We need the plate that closes a joint actuator behind its rotor and carries the driver. Heights are from the output face, angles from +x.

- Housing: bore 95.6 mm, land at z = 22.1, rim at z = 25.9; sixteen M2 threads on 92 mm, 4° either side of the bracket screws.
- Customer's bracket: on z = 27.5, eight M3 on 85 mm from 12.5°; overlong screws must stay out of the rotor.
- Rotor: z = 23.4 out to 78 mm across, sloping to 21.5 at 81.8; dome to 26.7 within 50 mm; hub 9 mm across to z = 28, read by a chip above it.
- Circuit board: underside z = 30.3, four M2 on 61.6 mm at 30, 150, 243 and 297°.
- Cover: bore 68 mm, columns landing on z = 29; six M2.5 on 63 mm at 0, 60, 120, 180, 230 and 310°.
- Lead plug: 4.4 mm wide, radius 30.8, 73 to 107.5° between the centres of its round ends; its duct below reaches z = 26.3 and runs out to radius 46.6 between 69.5 and 92.5°, flaring to 110° at the plug.

Yearly need: 2,000.

Almost every face here follows the rotor below or the driver above, so the plate is turned from 6061-T6 and then milled on both sides. The spigot has 0.08 mm of play in the housing.

Bracket screws need depth, yet the rotor lies close. The plate is therefore 5.4 mm thick at its edge, where the 4.8 mm holes leave 0.6 mm closed. A 0.8 mm bevel on the inner corner keeps 0.5 mm from the rotor's slope. Between the screws, pockets leave 1.1 mm of plate.

The middle rises over the dome: it is 1 mm thick and 0.5 mm clear. An 11 mm hole lets the chip see the hub.

A ring to z = 29 centres the cover and gives its screws 3 mm of thread. Four 5 mm posts rise from it to the board. The plug's window has 0.15 mm of play all round, so that the plug can settle to the board's sockets.

CAD program (CadQuery, mm):

```python
"""Rear plate."""

from math import cos, hypot, radians, sin
import cadquery as cq

DRUM_D = 98
COVER_D = 71
SEAM_Z = 26
REAR_Z = 27.5
EDGE = 0.5
LEAD_IN = 0.3
MOUNT_PCD, MOUNT_COUNT, MOUNT_ANGLE = 85, 8, 12.5  # mounting faces: 8 x M3 on 85
MOUNT_TAP = 4
MOUNT_DRILL = 4.8
MOUNT_STEP = 360 / MOUNT_COUNT
RIM_PCD, RIM_SPREAD = 92, 4  # a pair of countersunk M2 beside each rear mounting hole
NOTCH_PCD = 63
NOTCH_ANGLES = (0, 60, 120, 180, 230, 310)
TAP_DRILL = {2: 1.6, 2.5: 2.05, 3: 2.5, 4: 3.3}
CLEARANCE = {2: 2.2, 2.5: 2.7}
SINK_D = 4.7
SLIP = 0.04
LAND_Z = 22.1
REGISTER_D = 95.6
SPIGOT_D = REGISTER_D - 2 * SLIP  # H8/f7
PAD_D = 80.4
SCALLOP_W = 8.4
SCALLOP_ARC = 22
SCALLOP_ANGLES = [MOUNT_ANGLE + MOUNT_STEP * (k + 0.5) for k in range(MOUNT_COUNT)]
PILOT_D, PILOT_ID, PILOT_Z = 68, 55, 29  # ring that centres the cover
PILOT_FIT_D = PILOT_D - 2 * SLIP
DISH_D, DISH_Z, DISH_TOP, EYE_D = 52, 27.2, 28.2, 11  # the plate's middle rises over the rotor's; the encoder looks through its eye
PLATE_SCALLOP_D, PLATE_SCALLOP_Z, PAD_BEVEL = 93.8, 26.4, 0.8
RECESS_PCD, RECESS_W, RECESS_ANGLES = 68.4, 12.4, (76, 102)  # room of the lead duct
POST_PCD, POST_D, POST_ANGLES = 61.6, 5, (30, 150, 243, 297)  # posts under the board
BOARD_Z = 30.3
HEAD_R = 30.8
HEAD_W = 4.4
HEAD_PLAY = 0.3
PHASE_PIN_ANGLES = (73, 81.5, 90)
DUCT_SCREW_ANGLE = 107.5


def polar(r, angle):
    return r * cos(radians(angle)), r * sin(radians(angle))


def on_circle(d, angles):
    return [polar(d / 2, a) for a in angles]


def around(count, first=0):
    return [first + k * 360 / count for k in range(count)]


MOUNT_SPOTS = on_circle(MOUNT_PCD, around(MOUNT_COUNT, MOUNT_ANGLE))
RIM_SPOTS = on_circle(RIM_PCD, [a + side * RIM_SPREAD for a in around(MOUNT_COUNT, MOUNT_ANGLE) for side in (-1, 1)])
NOTCH_SPOTS = on_circle(NOTCH_PCD, NOTCH_ANGLES)
POST_SPOTS = on_circle(POST_PCD, POST_ANGLES)
REAR_PLATE = [(PAD_D, LAND_Z, PAD_BEVEL), (SPIGOT_D, LAND_Z, LEAD_IN), (SPIGOT_D, SEAM_Z), (DRUM_D, SEAM_Z), (DRUM_D, REAR_Z, EDGE),
              (PILOT_FIT_D, REAR_Z), (PILOT_FIT_D, PILOT_Z - LEAD_IN), (PILOT_FIT_D - 2 * LEAD_IN, PILOT_Z), (PILOT_FIT_D - 2 * LEAD_IN, BOARD_Z),
              (PILOT_ID, BOARD_Z), (PILOT_ID, DISH_TOP), (EYE_D, DISH_TOP), (EYE_D, DISH_Z), (DISH_D, DISH_Z), (DISH_D, SEAM_Z), (PAD_D, SEAM_Z)]


def chamfered(corners):
    """The (radius, z) points of a half section, with its chamfers cut."""
    points = []
    for k, (d, z, *cut) in enumerate(corners):
        for other in (corners[k - 1], corners[(k + 1) % len(corners)]) if cut else ():
            share = cut[0] / hypot((other[0] - d) / 2, other[1] - z)
            points.append((d / 2 + share * (other[0] - d) / 2, z + share * (other[1] - z)))
        if not cut:
            points.append((d / 2, z))
    return points


def level(z):
    return cq.Workplane("XY", origin=(0, 0, z))


def arc_slot(z, pcd, first, last, width):
    middle = (first + last) / 2
    outer = on_circle(pcd + width, (first, middle, last))
    inner = on_circle(pcd - width, (first, middle, last))
    return (
        level(z)
        .moveTo(*outer[0])
        .threePointArc(outer[1], outer[2])
        .tangentArcPoint(inner[2], relative=False)
        .threePointArc(inner[1], inner[0])
        .tangentArcPoint(outer[0], relative=False)
        .close()
    )


def scallops(z, outer_d, arc, angles):
    """Curved pockets between the screws."""
    return [arc_slot(z, outer_d - SCALLOP_W, a - arc / 2, a + arc / 2, SCALLOP_W) for a in angles]


def duct_recess(z):
    return arc_slot(z, RECESS_PCD, *RECESS_ANGLES, RECESS_W)


def head_outline(z, more=0):
    return arc_slot(z, 2 * HEAD_R, PHASE_PIN_ANGLES[0], DUCT_SCREW_ANGLE, HEAD_W + more)


plate = cq.Workplane("XZ").polyline(chamfered(REAR_PLATE)).close().revolve(360, (0, 0, 0), (0, 1, 0))

for pocket in [*scallops(LAND_Z, PLATE_SCALLOP_D, SCALLOP_ARC, SCALLOP_ANGLES), duct_recess(LAND_Z)]:
    plate = plate.cut(pocket.extrude(PLATE_SCALLOP_Z - LAND_Z))

# the ring is cut down, but for the board's posts
plate = plate.cut(
    level(PILOT_Z)
    .circle(COVER_D / 2)
    .pushPoints(POST_SPOTS)
    .circle(POST_D / 2)
    .extrude(BOARD_Z - PILOT_Z)
)
plate = plate.cut(head_outline(SEAM_Z, HEAD_PLAY).extrude(PILOT_Z - SEAM_Z))

plate = (
    plate.copyWorkplane(level(REAR_Z))
    .pushPoints(RIM_SPOTS)
    .cskHole(CLEARANCE[2], SINK_D, 90)
    .copyWorkplane(level(REAR_Z))
    .pushPoints(MOUNT_SPOTS)
    .cboreHole(TAP_DRILL[3], 3, MOUNT_TAP, MOUNT_DRILL)
    .copyWorkplane(level(BOARD_Z))
    .pushPoints(NOTCH_SPOTS)
    .hole(2.5)
    .copyWorkplane(level(BOARD_Z))
    .pushPoints(POST_SPOTS)
    .hole(2)
)

result = plate
```
